Inside a microscope's head, three lens carriers slide up and down on miniature ball rails, and this piece keeps the rails parallel and ties them to the two decks that hold the fixed lenses; the screws that move the carriers push with up to 20 N each. From the optical axis and the head's floor, the rails' feet lie 42 mm back, one on the centreline with its middle 24.3 mm up and one 18 mm to each side with its middle 50.8 mm up, each 7 mm wide and 38 mm long with M2 holes 15 mm apart. The lower deck, 7 mm thick, meets it from the front with its underside 24.5 mm up, the upper deck's underside is 70 mm up, two scale readers with M2 threads 8 mm apart sit 30.4 mm to each side at 50.8 mm, there are 39 mm of room to each side, stray light must be kept down, and 300 are needed a year.

Alignment matters here, not strength. I mill the spine from 6061 plate, 67 × 69 × 8 mm, and anodise it black against stray light.

Each rail lies in a groove 0.8 mm deep, cut to the rail's width with 0.02 mm to spare on each side. That play would let a rail lie 0.04 mm askew over its length, so each is pushed against the left flank of its groove while its screws are tightened. The three grooves are milled in one set-up, so the rails are then parallel without adjustment. Their M2 threads go right through the plate.

Both decks are placed by pairs of 3 mm dowels and held by M3 screws. The lower deck is screwed from behind. The upper one sits on the top edge, where its dowels are 9 mm from the centreline: between the grooves, the edge keeps its full 8 mm. Its screws are outside the outer grooves for the same reason.

Clearance holes near the side edges take the readers' screws from the back. The lower edge stays 1 mm above the head's floor, so only the decks place the spine.

The model, in build123d:

```python
"""Optics spine."""

import math
from functools import cache
from build123d import *

PITCH = {2: 0.4, 2.5: 0.45, 3: 0.5, 4: 0.7, 5: 0.8, 6: 1, 8: 1.25, 10: 1.5, 12: 1.75, 16: 2}
CLEAR = {2: 2.4, 2.5: 2.9, 3: 3.4, 4: 4.5, 5: 5.5, 6: 6.6, 8: 9, 10: 11}
TIGHT = 0.02
HEAD_WALL = 9
HEAD_BACK = 120
HEAD_OUTLINE = ((-56, -112, 4), (HEAD_BACK, -112, 24), (HEAD_BACK, 30, 30), (80, 57, 30), (-46, 57, 4), (-84, 16, 4))
DECK_T = 7
FOCUS_T = 11
ZOOM_ROOM = 38.5
SLIDE_GAUGE = 18
LEG_Y = (24, 34)
FOCUS_LEG = (26, 17.5)
LENS_RAIL, LENS_CARRIAGE = (7, 4.8, 38, 15), (17, 22.5, 8, 1.5)  # miniature size 7: width, height, length, pitch; width, length, height of its top and of its skirt
SPINE_HALF, SPINE_T, RAIL_SEAT = 33.5, 8, 0.8
LENS_SCALE, LENS_READER = (0.5, 7, 23), (6, 15, 14)  # absolute linear encoder of each zoom carrier
FOCUS_STROKE = 13.5
DOWN = (Align.CENTER, Align.CENTER, Align.MAX)
FLIP = Rot(180, 0, 0)
FACING = {"+z": Rot(0, 0, 0), "-z": FLIP, "+x": Rot(0, 90, 0), "-x": Rot(0, -90, 0), "+y": Rot(-90, 0, 0), "-y": Rot(90, 0, 0)}


def on(facing, level, points):
    """Places on a face that looks the given way, each with its z out of the face; points hold the two other coordinates."""
    k = "xyz".index(facing[1])
    return [Pos(*p[:k], level, *p[k:]) * FACING[facing] for p in points]


def rounded(corners, inset=0.0, plane=Plane.XY):
    """The face inside corners (x, y, radius), drawn smaller all round by inset."""
    points = [Vector(c[0], c[1]) for c in corners]
    sense = math.copysign(1, sum(a.cross(b).Z for a, b in zip(points, points[1:] + points[:1])))
    bends = []
    for k, corner in enumerate(corners):
        a, b = (points[k] - points[k - 1]).normalized(), (points[(k + 1) % len(points)] - points[k]).normalized()
        turn = math.atan2(a.cross(b).Z, a.dot(b))
        across = Vector(-a.Y - b.Y, a.X + b.X).normalized()
        tip = points[k] + across * (sense * inset / math.cos(turn / 2))
        r = max(corner[2] - inset * sense * math.copysign(1, turn), 1) if corner[2] else 0
        back = r * abs(math.tan(turn / 2))
        bends.append((tip - a * back, tip + across * math.copysign(r / math.cos(turn / 2) - r, turn), tip + b * back, r))
    edges = []
    for (start, middle, end, r), following in zip(bends, bends[1:] + bends[:1]):
        if r:
            edges.append(Edge.make_three_point_arc(start, middle, end))
        if (following[0] - end).length > 1e-6:
            edges.append(Edge.make_line(end, following[0]))
    face = Face(Wire(edges))
    return plane * (face if face.normal_at().Z > 0 else -face)


def oblong(x0, x1, y0, y1, r):
    return (x0, y0, r), (x1, y0, r), (x1, y1, r), (x0, y1, r)


def slab(corners, z0, z1, inset=0.0, plane=Plane.XY, mode=Mode.ADD):
    extrude(rounded(corners, inset, plane.offset(z0)), amount=z1 - z0, dir=plane.z_dir, mode=mode)


def drilled(places, d, depth):
    with Locations(*places):
        Cylinder(d / 2, depth, align=DOWN, mode=Mode.SUBTRACT)


def tapped(places, m, depth, blind=True):
    """Threads at their major diameter; under a blind one the core hole runs on for two pitches."""
    drilled(places, m, depth)
    if blind:
        drilled(places, round(m - PITCH[m], 1), depth + 2 * PITCH[m])


def reamed(places, d, depth):
    """Blind holes for dowels; the pilot hole runs on under them."""
    drilled(places, d - TIGHT, depth)
    drilled(places, d - 0.2, depth + 1)


HEAD_LOW = HEAD_OUTLINE[0][1]
HEAD_FLOOR = HEAD_LOW + HEAD_WALL
DECKS = (HEAD_FLOOR + FOCUS_T + FOCUS_STROKE, HEAD_FLOOR + FOCUS_T + FOCUS_STROKE + DECK_T + ZOOM_ROOM)  # their undersides


def around(place, points, z=0):
    return [place * Pos(*p, z) for p in points]


ZOOM_FLOOR = DECKS[0] + DECK_T
SLIDES = {"focus": 0, "zoom": -SLIDE_GAUGE, "compensator": SLIDE_GAUGE}
RAIL_Y = LEG_Y[1] + LENS_CARRIAGE[2]
SPINE_Y = (RAIL_Y - RAIL_SEAT, RAIL_Y - RAIL_SEAT + SPINE_T)
ZOOM_MIDDLE = ZOOM_FLOOR + ZOOM_ROOM / 2
LENS_RAILS = [on("-y", RAIL_Y, [(x, ZOOM_MIDDLE if x else HEAD_FLOOR + FOCUS_LEG[1] + FOCUS_STROKE / 2)])[0] for x in SLIDES.values()]
LENS_RAIL_HOLES = [(0, k * LENS_RAIL[3]) for k in (-1, 0, 1)]
READER_X, READER_HOLES = SLIDE_GAUGE + LENS_CARRIAGE[0] / 2 + LENS_SCALE[0] + 0.4 + LENS_READER[0] / 2, ((0, -4), (0, 4))
LOW_DECK_SCREWS, LOW_DECK_PINS = ([(side * x, DECKS[0] + DECK_T / 2) for side in (-1, 1)] for x in (30, 24.5))
TOP_DECK_SCREWS, TOP_DECK_PINS = ([(side * x, sum(SPINE_Y) / 2) for side in (-1, 1)] for x in (29.5, 9))


@cache
def make_optics_spine():
    """Stands behind the lenses, with a groove for each rail; both decks are dowelled to it.
    x and y start at the optical axis, with y to the back; the head's floor is at z = -103."""
    front, back = SPINE_Y
    with BuildPart() as spine:
        slab(oblong(-SPINE_HALF, SPINE_HALF, front, back, 0), HEAD_FLOOR + 1, DECKS[1])
        for x in SLIDES.values():
            slab(oblong(x - LENS_RAIL[0] / 2 - TIGHT, x + LENS_RAIL[0] / 2 + TIGHT, front, RAIL_Y, 0), HEAD_FLOOR, DECKS[1], mode=Mode.SUBTRACT)
        tapped([place for rail in LENS_RAILS for place in around(rail, LENS_RAIL_HOLES)], 2, SPINE_T, blind=False)
        drilled(on("+y", back, [(side * READER_X, ZOOM_MIDDLE + z) for side in (-1, 1) for _, z in READER_HOLES]), CLEAR[2], SPINE_T)
        drilled(on("+y", back, LOW_DECK_SCREWS), CLEAR[3], SPINE_T)
        drilled(on("+y", back, LOW_DECK_PINS), 3 + TIGHT, SPINE_T)
        tapped(on("+z", DECKS[1], TOP_DECK_SCREWS), 3, 7)
        reamed(on("+z", DECKS[1], TOP_DECK_PINS), 3, 6)
    return spine.part


result = make_optics_spine()
```
